This is the fixed housing of a belt tensioner, 150,000 a year. Heights are from the engine face, angles anticlockwise from the right; 270° is down.

- Engine: M10 screw on the axis, 25 kN; locating hole 10.2 mm, 6 deep, at radius 21.5, 160°.
- Pivot: 17.08 mm foot, pressed in to height 13, where its 25 mm shoulder bears.
- Spring: 5 × 8 mm flat wire, mean radius 24.5, rising 9.8 a turn anticlockwise. It starts at 0°, underside at 4.5, pushes clockwise with 1.6 kN and leans outward at 90°.
- Damping shoe: rubs at radius 31, heights 35.5 to 46, pushing outward with 1.6 kN.
- Arm: hub down to 13.5, radius 17 there and 18.2 at the ceiling; skirt inside radius 34.1, from 40 up; ceiling 48. Its stop lugs (radius 34.6 to 37.5, heights 32 to 40) face 51° and 116° when free and swing 38° clockwise.
- A 5 mm pin must lock the arm's eye, radius 41, underside 40, at −80°.

Expect water and salt.

A cup with a peg, stop and eye suits pressure die casting in A380, with 3 mm walls. The floor is 5 mm, because it carries the shoe's push from wall to pivot until the engine backs it. It is sunk to height 4 only under the first 66° of wire; beyond that the wire has climbed clear of it.

Four seats follow the wire's rise, an abutment takes its end, and a pad supports the coil at 90°. The stop fills 51° to 78°, which leaves the arm its 38°. Stop and eye stand on the parting at height 32, and end at 39, 1 mm under the arm's eye.

The mounting face is cut first. Boss, pivot seat and the 62 mm friction band are then cut from it in one set-up, so the shoe runs true to the pivot. The peg is cored to avoid a lump. A 4 mm notch at 270° drains the foot of the floor. Water farther out runs down the wall's draft to the mouth, which lies 2 mm lower, and leaves under the arm's skirt.

CAD program (FreeCAD, mm):

```python
"""Base."""

from math import asin, cos, degrees, radians, sin, tan
import FreeCAD as App
import Part
from FreeCAD import Vector

DRAFT, CORE_DRAFT = 1.5, 3
WALL = 3
BLEND, ROOT = 1, 0.6  # radii of edges and of inside corners
STOCK = 0.5
FOOT_D = 17
WIRE_W, WIRE_H, WIRE_EDGE = 5, 8, 0.5  # radial, axial, corner radius
COIL_R = 24.5
PITCH = 9.8
SPRING_Z = 4.5  # underside of the lower end
COIL_OUT = COIL_R + WIRE_W / 2
SEAT_ANGLES, SEAT_W, ABUTMENT_W, ABUTMENT_H = (25, 125, 220, 315), 3, 8, WIRE_H - 0.5  # from each end of the wire
SQUEEZE = 0.1  # the coil is drawn so far into each seat
LEAN_ANGLE, LEAN_SPAN = 90, 40  # the end coils lean on a pad and on the shoe, a quarter turn from their ends
LEAD_IN = 0.7  # chamfers on the shoe and in the cup's mouth
BASE_PARTING, CUP_TOP = 32, 47.5
CUP_R, LOWER_R, BAND_D, LEDGE_Z = 34, 33, 62, 35.5
FLOOR_Z, RELIEF, LAND_R, RING_R = 6, 1, 15, 28  # the floor carries the shoe's push from the wall to the pivot
WELL_Z, WELL_W, WELL_SPAN = 4, 7.5, 66  # the floor is sunk only under the wire's lower end
BOSS_R, BOSS_Z, BOSS_ROOT = 12.7, 13, 2.5
PEG_D, PEG_H, PEG_R, PEG_ANGLE, PEG_CORE = 10, 5, 21.5, 160, 3.5
DRAIN_W, DRAIN_R, DRAIN_Z, DRAIN_ANGLE = 4, 26, FLOOR_Z + 1, 270  # at the foot of the floor, once on the engine
GATE_W, GATE_R = 18, 34.4  # flat on the parting where the metal enters
STOP_R, STOP_H, STOP_FROM, STOP_TO = 39.5, 7, 51, 78
EYE_R = 41
EYE_D = 13
EYE_HOLE = 6.5
ARM_EYE = -45
LOCK = 35
HUB_R = 17


def polar(radius, angle):
    return Vector(radius * cos(radians(angle)), radius * sin(radians(angle)), 0)


def lean(height, angle=DRAFT):
    return height * tan(radians(angle))


def turned(shape, angle):
    return shape.rotated(Vector(0, 0, 0), Vector(0, 0, 1), angle)


def line(start, end):
    return Part.LineSegment(start, end).toShape()


def arc(centre, radius, start, end):
    return Part.Arc(*(centre + polar(radius, a) for a in (start, (start + end) / 2, end))).toShape()


def rounded(*corners):
    """A polygon through (x, y) or (x, y, corner radius)."""
    points = [Vector(c[0], c[1], 0) for c in corners]
    count = len(points)
    stops = []
    for i, corner in enumerate(corners):
        point = points[i]
        if not any(corner[2:]):
            stops.append((point,))
            continue
        radius = corner[2]
        before = (points[i - 1] - point).normalize()
        after = (points[(i + 1) % count] - point).normalize()
        half = before.getAngle(after) / 2
        middle = (before + after).normalize()
        reach = radius / tan(half)
        stops.append((point + before * reach, point + middle * (radius / sin(half) - radius), point + after * reach))
    edges = []
    for i, stop in enumerate(stops):
        if len(stop) == 3:
            edges.append(Part.Arc(*stop).toShape())
        edges.append(line(stop[-1], stops[(i + 1) % count][0]))
    return Part.Wire(edges)


def ring(*corners):
    """A section of (r, z) or (r, z, corner radius), revolved about z."""
    section = Part.Face(rounded(*corners)).rotated(Vector(0, 0, 0), Vector(1, 0, 0), 90)
    return section.revolve(Vector(0, 0, 0), Vector(0, 0, 1), 360)


def drafted(outline, sizes, z0, z1, angle, blend=0):
    """An outline at z0 that narrows toward z1, where its edge is rounded."""
    wide = outline(*sizes).translated(Vector(0, 0, z0))
    narrow = outline(*sizes, inset=lean(abs(z1 - z0), angle)).translated(Vector(0, 0, z1))
    body = Part.makeLoft([wide, narrow], True, True)
    if blend:
        body = body.makeFillet(blend, [e for e in body.Edges if e.BoundBox.ZMin > z1 - 0.01])
    return body


def sector(r0, r1, start, end, corner, inset=0):
    """A sector with rounded corners, its whole outline moved inward by the inset."""
    radius = corner - inset
    turn0, turn1 = degrees(asin(corner / (r0 + corner))), degrees(asin(corner / (r1 - corner)))
    # Centres of the corners
    inner_start, inner_end = polar(r0 + corner, start + turn0), polar(r0 + corner, end - turn0)
    outer_start, outer_end = polar(r1 - corner, start + turn1), polar(r1 - corner, end - turn1)
    return Part.Wire([
        arc(inner_start, radius, start + turn0 + 180, start + 270),
        line(inner_start + polar(radius, start - 90), outer_start + polar(radius, start - 90)),
        arc(outer_start, radius, start - 90, start + turn1),
        arc(Vector(0, 0, 0), r1 - inset, start + turn1, end - turn1),
        arc(outer_end, radius, end - turn1, end + 90),
        line(outer_end + polar(radius, end + 90), inner_end + polar(radius, end + 90)),
        arc(inner_end, radius, end + 90, end - turn0 + 180),
        arc(Vector(0, 0, 0), r0 + inset, end - turn0, start + turn0),
    ])


def drafted_sector(r0, r1, start, end, z0, z1, blend=0):
    """A sector at z0 that narrows toward z1."""
    return drafted(sector, (r0, r1, start, end, BLEND), z0, z1, DRAFT, blend)


def bar(r0, r1, y0, y1, angle, inset=0):
    """A strip along the radius at that angle, rounded at its end r1."""
    shift = inset if r1 > r0 else -inset
    r0, r1, y0, y1 = r0 + shift, r1 - shift, y0 + inset, y1 - inset
    corner = 1.3 - inset
    return turned(rounded((r0, y0), (r1, y0, corner), (r1, y1, corner), (r0, y1)), angle)


def eye(root_r, angle, inset=0):
    """A locking eye with flared sides."""
    flare = 15
    radius = EYE_D / 2 - inset
    root_r = root_r + inset
    centre = Vector(EYE_R, 0, 0)
    side = centre + polar(radius, 90 - flare)
    root = side.y + lean(side.x - root_r, flare)
    outline = Part.Wire([
        arc(centre, radius, flare - 90, 90 - flare),
        line(side, Vector(root_r, root, 0)),
        line(Vector(root_r, root, 0), Vector(root_r, -root, 0)),
        line(Vector(root_r, -root, 0), Vector(side.x, -side.y, 0)),
    ])
    return turned(outline, angle)


def cored(d, z0, z1, angle=CORE_DRAFT, blend=0):
    """A core pin that is d across at its tip z0."""
    return ring((0, z0), (d / 2, z0, blend), (d / 2 + lean(abs(z1 - z0), angle), z1), (0, z1))


def level(body, z):
    """The flat faces at that height."""
    return [f for f in body.Faces if f.BoundBox.ZLength < 0.1 and abs(f.CenterOfMass.z - z) < 0.01]


def seat_rise(angle):
    """How far the wire has climbed where it meets the seat at that angle from its end."""
    return PITCH * (angle - degrees(SEAT_W / 2 / COIL_R)) / 360 + SQUEEZE


def drain():
    """A notch through the corner of the cup's floor."""
    return drafted(bar, (CUP_R, DRAIN_R, -DRAIN_W / 2, DRAIN_W / 2, DRAIN_ANGLE), -STOCK, DRAIN_Z, CORE_DRAFT, ROOT)


def base_casting():
    """The spring cup, with stock on the mounting face, the boss, the pivot seat and the friction band."""
    band_r, room_r = BAND_D / 2 - STOCK, LOWER_R - WALL
    seat_r, rib_r = FOOT_D / 2 - STOCK - 0.3, HUB_R + 2
    first_seat, *seats = (drafted(bar, (room_r + 1, rib_r, -SEAT_W / 2, SEAT_W / 2, angle),
                                  WELL_Z, SPRING_Z + seat_rise(angle), CORE_DRAFT)
                          for angle in SEAT_ANGLES)
    base = ring((seat_r, BOSS_Z / 2), (seat_r + lean(BOSS_Z / 2 + STOCK, CORE_DRAFT), -STOCK), (LAND_R, -STOCK),
                (LAND_R + RELIEF, RELIEF), (RING_R - RELIEF, RELIEF), (RING_R, -STOCK),
                (LOWER_R - lean(BASE_PARTING + STOCK), -STOCK), (LOWER_R, BASE_PARTING - WALL, BLEND), (CUP_R, BASE_PARTING),
                (CUP_R - lean(CUP_TOP - BASE_PARTING), CUP_TOP, 0.5), (BAND_D / 2 + LEAD_IN, CUP_TOP), (band_r, CUP_TOP - 2),
                (band_r - lean(CUP_TOP - LEDGE_Z, 2), LEDGE_Z + STOCK), (room_r, LEDGE_Z + STOCK),
                (room_r - lean(LEDGE_Z - FLOOR_Z, 2), FLOOR_Z), (BOSS_R + lean(BOSS_Z - FLOOR_Z, CORE_DRAFT), FLOOR_Z, BOSS_ROOT),
                (BOSS_R, BOSS_Z + STOCK), (seat_r + lean(BOSS_Z / 2 + STOCK, CORE_DRAFT), BOSS_Z + STOCK))
    # Peg that keeps the base from turning on the engine
    peg = ring((0, -PEG_H), (PEG_D / 2 - lean(PEG_H, 2), -PEG_H, BLEND), (PEG_D / 2, RELIEF), (0, RELIEF))
    peg_at = polar(PEG_R, PEG_ANGLE)
    base = base.fuse(peg.translated(peg_at))
    base = base.cut(cored(PEG_CORE, -PEG_H / 2, FLOOR_Z, 4, BLEND).translated(peg_at))
    # Spring seats, the abutment for the wire's end, and the pad that the first coil leans on
    for seat in seats:
        base = base.fuse(seat)
    toe = lean(BLEND)
    base = base.fuse(drafted(bar, (room_r, rib_r, toe - ABUTMENT_W, toe, 0), FLOOR_Z, SPRING_Z + ABUTMENT_H, DRAFT, 0.5))
    lean_z = SPRING_Z + PITCH * LEAN_ANGLE / 360
    lean_r = COIL_OUT - lean(lean_z + WIRE_EDGE - FLOOR_Z)
    base = base.fuse(drafted_sector(lean_r, room_r + 1, LEAN_ANGLE - LEAN_SPAN / 2, LEAN_ANGLE + LEAN_SPAN / 2,
                                    FLOOR_Z, lean_z + WIRE_H - 1))
    base = base.makeFillet(ROOT, level(base, FLOOR_Z)[0].OuterWire.Edges)
    # The well for the wire's lower end continues the abutment's face, and holds the first seat
    well = drafted_sector(COIL_R - WELL_W / 2, COIL_R + WELL_W / 2, 0, WELL_SPAN, FLOOR_Z + BLEND, WELL_Z)
    base = base.cut(well).fuse(first_seat).removeSplitter()
    base = base.makeFillet(ROOT, [e for f in level(base, WELL_Z) for e in f.Edges])
    base = base.cut(drain())
    # Stop, locking eye and gate flat stand on the parting
    stop = drafted_sector(CUP_R - 2, STOP_R, STOP_FROM, STOP_TO, BASE_PARTING, BASE_PARTING + STOP_H, 0.5)
    gate = (CUP_R - 3, GATE_R, -GATE_W / 2, GATE_W / 2, 180)
    eye_at = polar(EYE_R, ARM_EYE - LOCK)
    return (
        base
        .fuse(stop)
        .fuse(drafted(eye, (BAND_D / 2 + 0.5, ARM_EYE - LOCK), BASE_PARTING, BASE_PARTING + STOP_H, CORE_DRAFT, 0.5))
        .fuse(drafted(bar, gate, BASE_PARTING, BASE_PARTING + WALL, DRAFT))
        .cut(cored(EYE_HOLE, BASE_PARTING, BASE_PARTING + STOP_H, 4).translated(eye_at))
    )


def cylinder(radius, z, height):
    return Part.makeCylinder(radius, height, Vector(0, 0, z))


result = (
    base_casting()
    .cut(cylinder(LAND_R + RELIEF, -1, 1))
    .cut(ring((RING_R - RELIEF, -1), (CUP_R, -1), (CUP_R, 0), (RING_R - RELIEF, 0)))
    .cut(cylinder(FOOT_D / 2, 0, BOSS_Z))
    .cut(cylinder(BOSS_R + 1, BOSS_Z, 1))
    .cut(cylinder(BAND_D / 2, LEDGE_Z, CUP_TOP))
)
Part.show(result)
```
